Between each landing skid of a small quadcopter and its body runs one leg, leaning 35° from upright, square to the skid. Measured along the leg from the skid's axis, the lower socket runs from its floor at 4.5 mm to its mouth at 14 mm, and the upper one from its mouth at 38 mm to its floor at 45.5 mm. A 1.7 mm screw parallel to the skid crosses the leg at 10.5 mm and another at 41.2 mm. Both sockets can be bored to suit the leg, up to 7 mm. A landing pushes the skid straight up with 20 N, centred 16 mm ahead of the leg. The craft is light and low-priced; 100,000 legs a year.

The leg is bent two ways. Leaning 35°, it takes 20 x sin 35° = 11.5 N across its axis, which is 473 N mm at the upper screw. The 16 mm offset adds 20 x 16 x cos 35° = 262 N mm the other way.

A sawn length of phenolic laminate tube, 6 mm outside and 4 mm inside, is cheap and light. At the upper hole, where it is weakest, the two moments give about 39 MPa, before any stress raising at the hole's edge. With a 0.5 mm wall it would be about 59 MPa, so I keep the wall at 1 mm.

It is 40.5 mm long, 0.5 mm less than the distance between the socket floors, so the screws place it and not its ends. The 1.75 mm holes fit the screws closely. They lie 5.75 and 36.45 mm from the lower end, which leaves 3.2 mm of tube beyond the upper one.

CAD program (CadQuery, mm):

```python
"""Strut, lying along x with its lower end at x = 0, which is 4.75 mm up the leg from the skid's axis; the screws cross it along y."""

import cadquery as cq

STRUT_D = 6
STRUT_WALL = 1
CROSS_HOLE = 1.75
STRUT_FOOT = 4.75
STRUT_LENGTH = 40.5
STRUT_SCREWS_AT = (10.5, 41.2)


strut = (
    cq.Workplane("YZ")
    .circle(STRUT_D / 2)
    .circle(STRUT_D / 2 - STRUT_WALL)
    .extrude(STRUT_LENGTH)
)
screws = (
    cq.Workplane("XZ")
    .pushPoints([(at - STRUT_FOOT, 0) for at in STRUT_SCREWS_AT])
    .circle(CROSS_HOLE / 2)
    .extrude(STRUT_D, both=True)
)

result = strut.cut(screws)
```
